This cover sits over the disc brush of a floor scrubber and keeps the spray in. It is clamped between the underside of a flat deck plate, the datum for heights, and the heads of four M8 bolts at ±30 × ±30 mm about the brush's axis. A 28 mm shaft turns on that axis.

The brush is 508 mm across, and its block starts 48 mm below the plate; the 150 mm hub starts 22 below. Round the outside goes a bought strip brush, 1,650 mm long with a 24 mm high back, held by eight 4.2 mm tapping screws 19 mm below the plate. A 10 mm water nozzle comes through the plate 52 mm to the right of the axis. Detergent wets everything, and the cover rides up and down with the deck. Make 400 a year.

It is a shallow round pan, and at 400 a year one spinning mandrel makes it without a press tool. I use 2 mm aluminium 5052-H32, which spins well and resists wet detergent, powder coated.

The outside is 520 mm across. That is 1,634 mm round, so the 1,650 strip closes on it, and the 516 mm inside stands 4 mm outside the brush's radius. The rim comes down 38 mm, enough to back the strip, and ends 10 mm above the brush's block. The inner corner has an 8 mm radius for the metal to flow round.

The top is flat, so that it clamps fully against the deck plate. It has a 40 mm hole for the shaft, four of 9 mm for the bolts and one of 12 mm for the nozzle. Eight 3.2 mm pilots in the rim take the tapping screws.

Farther out the top stays closed, without even a slot for looking at the brush. The deck plate reaches only 80 mm to the right, so a slot of 20 × 82 mm that starts 145 mm from the axis would stand open. Spray would get out through it, and a finger could reach the turning brush 48 mm below. Nothing has to pass through the top there.

The model, in CadQuery:

```python
"""Shroud.

z runs up from the floor, and the deck plate's underside, the datum for heights, lies at z = 110. The brush's axis is at x = y = 0; x runs to the left and y to the rear.
"""

import math
import cadquery as cq

SHROUD_R = 260
SHROUD_TOP = 110
SHROUD_LOW = 72
SHROUD_T = 2
SIDES = (1, -1)


def sin(degrees):
    return math.sin(math.radians(degrees))


def cos(degrees):
    return math.cos(math.radians(degrees))


def polar(r, degrees):
    """A place r from the origin, turned from the rear toward the left."""
    return r * sin(degrees), r * cos(degrees)


GEAR_BOLTS = [(s * 30, t * 30) for s in SIDES for t in SIDES]
SKIRT_HOLES = [45 * k + 5 for k in range(8)]
NOZZLE = (-52, 0)
TAPPING_D = 3.2
BEND_R = 8


def make_shroud():
    inner_r = SHROUD_R - SHROUD_T
    underside = SHROUD_TOP - SHROUD_T
    bend_z = underside - BEND_R
    shroud = (
        cq.Workplane("XZ")
        .moveTo(20, underside)
        .lineTo(inner_r - BEND_R, underside)
        .radiusArc((inner_r, bend_z), BEND_R)
        .lineTo(inner_r, SHROUD_LOW)
        .lineTo(SHROUD_R, SHROUD_LOW)
        .lineTo(SHROUD_R, bend_z)
        .radiusArc((inner_r - BEND_R, SHROUD_TOP), -(BEND_R + SHROUD_T))
        .lineTo(20, SHROUD_TOP)
        .close()
        .revolve(360, (0, 0), (0, 1))
    )
    shroud = (
        shroud.faces(">Z")
        .workplane(origin=(0, 0, SHROUD_TOP))
        .pushPoints(GEAR_BOLTS)
        .hole(9)
    )
    shroud = (
        shroud.faces(">Z")
        .workplane(origin=(0, 0, SHROUD_TOP))
        .pushPoints([NOZZLE])
        .hole(12)
    )
    for angle in SKIRT_HOLES:
        drill = cq.Solid.makeCylinder(
            TAPPING_D / 2,
            5,
            cq.Vector(*polar(SHROUD_R - 4, angle), 91),
            cq.Vector(*polar(1, angle), 0),
        )
        shroud = shroud.cut(cq.Workplane(obj=drill))
    return shroud


result = make_shroud()
```
